This is the fixed frame of a prosthetic elbow. It hangs under a round plate and carries the shaft, lock and stop. Datum: the elbow axis; x back, y sideways, z up.

- Plate: underside at z = 20; four M3 screws at x = −11 and 12, y = ±20.
- Two flanged bushes, 14 mm outside, on the axis. The hubs between them span y = ±15.8.
- A lever on the shaft sweeps a 25.2 mm radius in front.
- Notched sector on the shaft: 16 mm radius, y = −13.8 to −4.3. The dog's tooth locks into it from below.
- Lock dog: on a 4 × 24 mm dowel along y at x = 12.8, z = −15.5. It fills y = −13.8 to 1.3. A cam works it from behind, at z = 8.5.
- Buffer: 15 mm long, M4 stud, at y = 9, z = −18; free end at x = −6.5.
- Housing: 30.5 mm inside radius, ball-ended; two M3 screws.
- Load: 50 N m either way, 3.2 kN at the dowel; 68 N m on the buffer when the forearm falls with 1 kg in the hand.
- 150 a year.

Two 6 mm cheeks, 34 mm apart, carry the bushes. A bar 8.5 mm thick joins them below and behind the shaft. It seats dog and buffer, and leaves the front free for the lever and the space above it open to the cam.

The dowel crosses a 15.5 mm slot and is held over 5.5 mm on one side and 3 mm on the other. The short seat takes about 1.3 kN, or 1300 / (4 × 3) = 108 MPa. At the plate, the buffer's 68 N m tips the yoke about its edge and pulls about 1180 N on each of two M3 screws. 7075-T6 gives reserve in both places at low mass.

It is milled from the front, then faced and slotted from the back, and both bush bores are reamed in line. The bar's back is bevelled at 30° over its last 6 mm. Without that its corner would reach 32.8 mm and foul the housing.

CAD program (build123d, mm):

```python
"""Yoke."""

import math
from build123d import *

OUTWARD = Rot(90, 0, 0)
INWARD = Rot(-90, 0, 0)
DISTAL = Rot(0, -90, 0)
ON_FLOOR = (Align.CENTER, Align.CENTER, Align.MIN)
TAP_DRILL = {3: 2.5, 4: 3.3, 12: 10.5}
TAP_RUN_OUT = 1.5
PIN_PRESS = 0.03
EDGE = 0.3
PLATE_Z = 20
YOKE_IN, YOKE_OUT, YOKE_FRONT, YOKE_BACK = 17, 23, -16, 17
CHEEK_BOTTOM, CHEEK_ROUND = -10.5, 10
BAR_FRONT, BAR_TOP, BAR_R, BAR_FILLET = 8.5, -8.5, 28, 5.5  # the bar behind the shaft takes the lock's dog and the bumper
BAR_BEVEL, BAR_BEVEL_ANGLE = 6, 30  # its back follows the housing
YOKE_SCREWS = [(x, side * (YOKE_IN + YOKE_OUT) / 2) for x in (-11, 12) for side in (-1, 1)]
YOKE_THREAD, HOUSING_THREAD = 6, 7.5
HOUSING_SCREWS = [Pos(12.5, YOKE_OUT, 0) * INWARD, Pos(YOKE_FRONT, YOKE_IN + 3.4, 7) * DISTAL]
BUSH_D = 14
BUMPER_AT = (9, -18)
DOG_AT = (12.8, -15.5)
DOG_T = 9.9
FINGER_T = 2
SPIGOT_H = 3.2
DOG_PIN_D = 4
DOG_PIN_LENGTH = 24
DOG_PIN_END = -19.5
DOG_PIN_WAY = 5.2
CAM_Y = -3.9
DOG_SLOT, DOG_FLOOR, DOG_SLOT_CORNER = (CAM_Y - DOG_T - 0.2, CAM_Y + FINGER_T + SPIGOT_H + 0.2), -21.8, 1.6


def tapped(d, depth):
    """A blind tapped hole that goes down from z = 0, with the tap drill's run-out and point."""
    pilot, end = TAP_DRILL[d] / 2, -depth - TAP_RUN_OUT
    corners = [(0, 0.5), (d / 2, 0.5), (d / 2, -depth), (pilot, -depth), (pilot, end), (0, end - 0.6 * pilot)]
    return Solid.revolve(Face(Wire.make_polygon([(r, 0, z) for r, z in corners])), 360, Axis.Z)


def dowel_hole(d, depth, tight=PIN_PRESS):
    """A blind hole that goes down from z = 0 and is reamed tight for a dowel, with the drill's run-out and point."""
    seat, pilot, end = (d - tight) / 2, d / 2 - 0.1, -depth - 1
    corners = [(0, 0.5), (seat, 0.5), (seat, -depth), (pilot, -depth), (pilot, end), (0, end - 0.6 * pilot)]
    return Solid.revolve(Face(Wire.make_polygon([(r, 0, z) for r, z in corners])), 360, Axis.Z)


def yoke_outline():
    """Seen from the back: y across, z up."""
    with BuildSketch() as outline:
        Circle(BAR_R)
        Rectangle(2 * YOKE_OUT, BAR_R, align=(Align.CENTER, Align.MIN))
        with Locations((0, PLATE_Z)):
            Rectangle(2 * YOKE_OUT, 60, align=(Align.CENTER, Align.MAX), mode=Mode.INTERSECT)
        with Locations((0, BAR_TOP)):
            RectangleRounded(2 * YOKE_IN, 60, BAR_FILLET, align=(Align.CENTER, Align.MIN), mode=Mode.SUBTRACT)
    return outline.sketch


def dog_slot():
    """Seen as the yoke's outline is."""
    with BuildSketch() as slot:
        with Locations((DOG_SLOT[0], DOG_FLOOR)):
            RectangleRounded(DOG_SLOT[1] - DOG_SLOT[0], 18, DOG_SLOT_CORNER, align=Align.MIN)
    return slot.sketch


DOG_PIN_PLACE = Pos(DOG_AT[0], DOG_PIN_END, DOG_AT[1]) * OUTWARD
BUMPER_SEAT = Pos(BAR_FRONT, *BUMPER_AT) * DISTAL

with BuildPart() as yoke:
    extrude(Plane.YZ.offset(YOKE_FRONT) * yoke_outline(), YOKE_BACK - YOKE_FRONT, dir=(1, 0, 0))
    with BuildSketch(Plane.XZ) as side:
        Polygon((YOKE_FRONT, CHEEK_BOTTOM), (BAR_FRONT, CHEEK_BOTTOM), (BAR_FRONT, -BAR_R - 1), (YOKE_BACK, -BAR_R - 1), (YOKE_BACK, PLATE_Z), (YOKE_FRONT, PLATE_Z), align=None)
        fillet(side.vertices().group_by(Axis.X)[0].sort_by(Axis.Y)[0], CHEEK_ROUND)
    extrude(amount=YOKE_OUT, both=True, mode=Mode.INTERSECT)
    with Locations((BAR_FRONT, 0, 0)):
        Box(40, 2 * YOKE_IN, 60, align=(Align.MAX, Align.CENTER, Align.CENTER), mode=Mode.SUBTRACT)
    with BuildSketch():
        back = BAR_R - BAR_BEVEL * math.tan(math.radians(BAR_BEVEL_ANGLE))
        Polygon((YOKE_BACK - 2 * BAR_BEVEL, back - 2 * BAR_R), (YOKE_BACK, back - 2 * BAR_R), (YOKE_BACK, -back), align=None)
    revolve(axis=Axis.X, revolution_arc=180, mode=Mode.SUBTRACT)
    extrude(Plane.YZ * dog_slot(), YOKE_BACK, dir=(1, 0, 0), mode=Mode.SUBTRACT)
    with Locations(OUTWARD):
        Hole(BUSH_D / 2)
    with Locations(DOG_PIN_PLACE):
        Cylinder(DOG_PIN_WAY / 2, 6, align=ON_FLOOR, mode=Mode.SUBTRACT)
        add(dowel_hole(DOG_PIN_D, DOG_PIN_LENGTH + 0.5), mode=Mode.SUBTRACT)
    with Locations(*[Pos(0, side * YOKE_IN, 0) * turn for side, turn in ((-1, OUTWARD), (1, INWARD))]):
        Cone(BUSH_D / 2 + EDGE, BUSH_D / 2 - EDGE, 2 * EDGE, align=ON_FLOOR, mode=Mode.SUBTRACT)
    with Locations(BUMPER_SEAT):
        Hole(2, YOKE_BACK - BAR_FRONT + 1)
    with Locations(*[(x, y, PLATE_Z) for x, y in YOKE_SCREWS]):
        add(tapped(3, YOKE_THREAD), mode=Mode.SUBTRACT)
    with Locations(*HOUSING_SCREWS):
        add(tapped(3, HOUSING_THREAD), mode=Mode.SUBTRACT)

result = yoke.part
```
